A hollow shaft is needed to drive a robot's tool flange through the forearm, with another shaft of 10 mm turning inside it. It passes 1.3 N m at up to 3,000 rpm. Distances are from the elbow's axis. Gears with 20 mm bores and 3 mm keyways sit at 100 to 124.5 and 654.5 to 676. Ball bearings of 20 mm bore stand at 138.5 to 145.5 and 647 to 654; the front one must let the shaft slide. Two lip seals run on the 20 mm surface between them. The inner shaft is carried in two drawn-cup needle bearings of 14 mm outside, at 101 to 111 and 545 to 559, with a 3 mm wide seal of the same outside ahead of the first. Yearly need: 1,500.

Ground, hardened tube of 20 × 13 mm already has the surface that bearings and seals want, so I saw it to 576 mm and leave the outside alone but for lead-ins and keyseats. The bore clears the inner shaft by 1.5 mm all round.

Drawn cups take their shape from their seat, so both ends are reamed to 13.98 mm: 14 mm deep at the rear for cup and seal, 131 mm deep from the front, where the step stops the second cup.

The keyseats are 3 mm wide and 1.8 deep. They leave only 1.2 mm of wall over the reamed bore, the thinnest place. The key's force there is 1.3 / 0.01 = 130 N, which it stands. No shoulder or groove is cut outside, so the front bearing can slide. Between its ball bearings, 508 mm apart, the tube alone whirls near 11,000 rpm.

CAD program (CadQuery, mm):

```python
"""Outer shaft."""

import cadquery as cq

FOREARM = 795
LEAD_IN = 0.8
TIGHT = 0.02  # a bore is this much under a bought pin or shaft that is pressed in

OUTER_SHAFT = 20
WHEEL_6_START = 100
TRANSFER_WHEEL_START = -137

SHAFT_LEAD = 0.45
OUTER_KEYS = (WHEEL_6_START + 14, FOREARM + TRANSFER_WHEEL_START + 9)
OUTER_BORE = 13
NEEDLE_SEAT = 14
OUTER_END, REAR_SEAT_FLOOR, FRONT_SEAT_FLOOR = FOREARM - 119, WHEEL_6_START + 14, FOREARM - 250


def keyseats(shaft, heights):
    """For keys 3 x 3 x 14, DIN 6885."""
    return (
        cq.Workplane("YZ", origin=(shaft / 2 - 1.8, 0, 0))
        .pushPoints([(0, z) for z in heights])
        .rect(3, 14)
        .extrude(2)
        .edges("|X")
        .fillet(1.45)
    )


tube = (
    cq.Workplane("XY", origin=(0, 0, WHEEL_6_START))
    .circle(OUTER_SHAFT / 2)
    .extrude(OUTER_END - WHEEL_6_START)
    .faces("<Z or >Z")
    .chamfer(SHAFT_LEAD)
    .faces(">Z")
    .workplane()
    .hole(OUTER_BORE)
)

rear_seat = (
    cq.Workplane("XY", origin=(0, 0, WHEEL_6_START))
    .circle((NEEDLE_SEAT - TIGHT) / 2)
    .extrude(REAR_SEAT_FLOOR - WHEEL_6_START)
)
front_seat = (
    cq.Workplane("XY", origin=(0, 0, FRONT_SEAT_FLOOR))
    .circle((NEEDLE_SEAT - TIGHT) / 2)
    .extrude(OUTER_END - FRONT_SEAT_FLOOR)
)

result = (
    tube.cut(rear_seat)
    .cut(front_seat)
    .faces("<Z or >Z")
    .edges(cq.selectors.RadiusNthSelector(0))
    .chamfer(LEAD_IN)
    .cut(keyseats(OUTER_SHAFT, OUTER_KEYS))
)
```
